A toothed belt drives the hollow input shaft of a robot's fourth axis. This is the large pulley.

- Small pulley: 24 teeth, on the motor. The belt must slow the shaft by 5 : 3.
- Belt: HTD 5M, 310 mm long, 9 mm wide. The motor can slide to tension it.
- Shaft seat: 43.96 mm across and 17 mm long, ending at a shoulder on the elbow's side. It has no keyway.
- The small pulley guides the belt on the side away from the elbow only, so this one must guide it on the elbow's side.
- A cover leaves a round space of 89 mm.

The torque peaks at about 6 N m, at up to 3270 rpm. It runs dry. Low inertia helps, since the axis reverses constantly. Make 300 a year.

24 x 5 / 3 gives 40 teeth. At 5 mm pitch the toothed rim is 62.5 mm across. Under the grooves 7 mm of metal is left round the 44 mm bore.

The toothed part is 10 mm wide for the 9 mm belt. A plain hub of 7 mm stands 2 mm higher than the teeth. It is the belt's flange on the elbow's side and also gives room for two M4 set screws at right angles. Together they fill the 17 mm seat. At 66.5 mm the hub clears the cover easily.

Without a key the screws hold by friction. 6 N m at a radius of 22 mm is 270 N, which two tightened M4 screws can hold.

6061-T6 keeps the inertia low. The blank is turned from 70 mm bar and the round-bottomed grooves are milled, so 300 a year need no special mould.

The part in FreeCAD (millimetres):

```python
"""J4 pulley."""

import math
import FreeCAD as App
import Part
from FreeCAD import Vector


def outline(corners):
    """A closed wire through corners (place, radius)."""
    places = [place for place, radius in corners]
    runs = []
    for k, (here, radius) in enumerate(corners):
        come = (here - places[k - 1]).normalize()
        go = (places[(k + 1) % len(places)] - here).normalize()
        bend = come.getAngle(go)
        inward = (go - come).normalize()
        r = max(radius, 0.5)
        reach = r * math.tan(bend / 2)
        runs.append([here - come * reach, here + inward * (r * (1 / math.cos(bend / 2) - 1)), here + go * reach])
    edges = []
    for run, after in zip(runs, runs[1:] + runs[:1]):
        edges.append(Part.Arc(*run).toShape())
        edges.append(Part.LineSegment(run[-1], after[0]).toShape())
    return Part.Wire(edges)


BELT_PITCH = 5
PITCH_LINE = 0.57
J4_TEETH = (24, 40)
PULLEY_HUB, PULLEY_TEETH = 7, 10
GROOVE_DEPTH, GROOVE_RADIUS, GROOVE_FLARE, GROOVE_TIP = 2.2, 1.6, 6, 0.45  # ISO 13050 H5M


def pitch_radius(teeth):
    return teeth * BELT_PITCH / (2 * math.pi)


def tip_radius(teeth):
    return pitch_radius(teeth) - PITCH_LINE


def pulley_blank(teeth, bore, hub=PULLEY_HUB):
    """A turned ring with its square outside corners chamfered."""
    r, end = tip_radius(teeth), hub + PULLEY_TEETH
    inner, outer, size = bore / 2, r + 2, 0.3
    profile = [
        (inner, size), (inner + size, 0),
        (outer - size, 0), (outer, size),
        (outer, hub - size), (outer - size, hub),
        (r, hub),
        (r, end - size), (r - size, end),
        (inner + size, end), (inner, end - size),
    ]
    points = [Vector(x, 0, z) for x, z in profile]
    face = Part.Face(Part.makePolygon(points + points[:1]))
    return face.revolve(Vector(0, 0, 0), Vector(0, 0, 1), 360)


def pulley_cuts(teeth, bore, hub=PULLEY_HUB):
    """The set screw holes, from -X and +Y."""
    top, floor, d = tip_radius(teeth) + 2, bore / 2 - 1, 4
    return [
        Part.makeCylinder(d / 2, top - floor, way * top + Vector(0, 0, hub / 2), way * -1)
        for way in (Vector(-1, 0, 0), Vector(0, 1, 0))
    ]


def pulley_outline(teeth, level):
    """Round-bottomed grooves, whose flared flanks run out in a radius."""
    land, flare, half_pitch = tip_radius(teeth) - 0.02, math.radians(GROOVE_FLARE), math.pi / teeth
    apex = tip_radius(teeth) - GROOVE_DEPTH + GROOVE_RADIUS - GROOVE_RADIUS / math.sin(flare)
    flank = (land - apex * math.cos(half_pitch)) / math.cos(half_pitch - flare)
    groove = [
        (apex + flank * math.cos(flare), -flank * math.sin(flare), GROOVE_TIP),
        (apex, 0, GROOVE_RADIUS),
        (apex + flank * math.cos(flare), flank * math.sin(flare), GROOVE_TIP),
    ]
    corners = []
    for k in range(teeth):
        turn = App.Rotation(Vector(0, 0, 1), 360 * k / teeth)
        corners += [(turn.multVec(Vector(x, y, level)), r) for x, y, r in groove]
    return outline(corners)


J4_PULLEY_SEAT = 44
teeth = J4_TEETH[1]
bore = J4_PULLEY_SEAT
hub = PULLEY_HUB

wheel = Part.Face(pulley_outline(teeth, hub)).extrude(Vector(0, 0, PULLEY_TEETH))
wheel = wheel.fuse(Part.makeCylinder(tip_radius(teeth) + 3, hub)).removeSplitter()
wheel = wheel.common(pulley_blank(teeth, bore, hub))
wheel = wheel.cut(pulley_cuts(teeth, bore, hub))

result = wheel.removeSplitter()
Part.show(result)
```
